An electric grease lubricator needs a stand on top of a moving gantry. It weighs 6.3 kg full, with its centre of mass 95 mm in front of its flat back.

Using the deck's surface and the plane of that back as datums: the lubricator has two M8 threads in its back, 50 mm either side of the middle and 227.5 mm up. Its round base, 135 mm across, begins 20 mm above the deck. From 60 mm up a tank 178 mm across comes within 6 mm of the back plane. The deck offers two M8 threads, 45 mm either side and 30 mm in front of the back plane.

It is shaken at up to 5 m/s² front to back and 10 m/s² sideways. Two per machine, 80 a year.

One fold does the whole job. The bracket is laser-cut from 5 mm S235 sheet and bent to an L, 140 mm wide and 250 mm high, with a 50 mm foot.

The foot points forward, under the lubricator, where the deck's threads are. Foot and screw heads together are 13 mm high, so they pass beneath the base at 20 mm. The tank covers those screws, so the bracket goes on first and the lubricator after it.

The upright stays flat, because the tank leaves only 6 mm there. Weight gives 5.9 N m and front-to-back shaking about 7 N m more, which is about 22 MPa in the sheet. All four holes are 9 mm for M8. The bracket is painted, and its screws get thread lock against the shaking.

The part in build123d (millimetres):

```python
"""Lubricator bracket. The lubricator bears on y = 0, above the foot."""

from build123d import *

SHEET = 5
CLEAR = {4: 4.5, 6: 6.6, 8: 9, 10: 11, 12: 13.5, 16: 18, 20: 22}
PUMP_LID = 45
PUMP_LID_Z = 205
PUMP_SCREWS = [(x, PUMP_LID_Z + PUMP_LID / 2) for x in (-50, 50)]
PUMP_BRACKET_W, PUMP_BRACKET_H, PUMP_BRACKET_FOOT = 140, 250, 50
PUMP_BRACKET_SCREWS = [(-45, -30), (45, -30)]
PUMP_BRACKET_FOLD = [(-PUMP_BRACKET_FOOT, SHEET / 2), (SHEET / 2, SHEET / 2), (SHEET / 2, PUMP_BRACKET_H)]
X, Y, Z = Vector(1, 0, 0), Vector(0, 1, 0), Vector(0, 0, 1)


def at(x, y, z, up=Z, along=None):
    """A place whose own z points up and whose own x points along."""
    return Plane((x, y, z), x_dir=along or (Y if abs(up.X) > 0.5 else X), z_dir=up).location


def holes(points, d):
    """Through holes along z."""
    with Locations(*points):
        Hole(d / 2)


def wall_holes(places, d, wall):
    with Locations(*places):
        Hole(d / 2, wall + 1)


def bent_section(corners, thickness, plane):
    """Sheet folded along a line through its middle, to an inner radius of one thickness."""
    with BuildSketch(plane) as section:
        with BuildLine():
            FilletPolyline(*corners, radius=1.5 * thickness)
        trace(line_width=thickness)
    return section.sketch


with BuildPart() as bracket:
    extrude(bent_section(PUMP_BRACKET_FOLD, SHEET, Plane.YZ), amount=PUMP_BRACKET_W / 2, both=True)
    holes(PUMP_BRACKET_SCREWS, CLEAR[8])
    wall_holes([at(x, 0, z, -Y) for x, z in PUMP_SCREWS], CLEAR[8], SHEET)

result = bracket.part
```
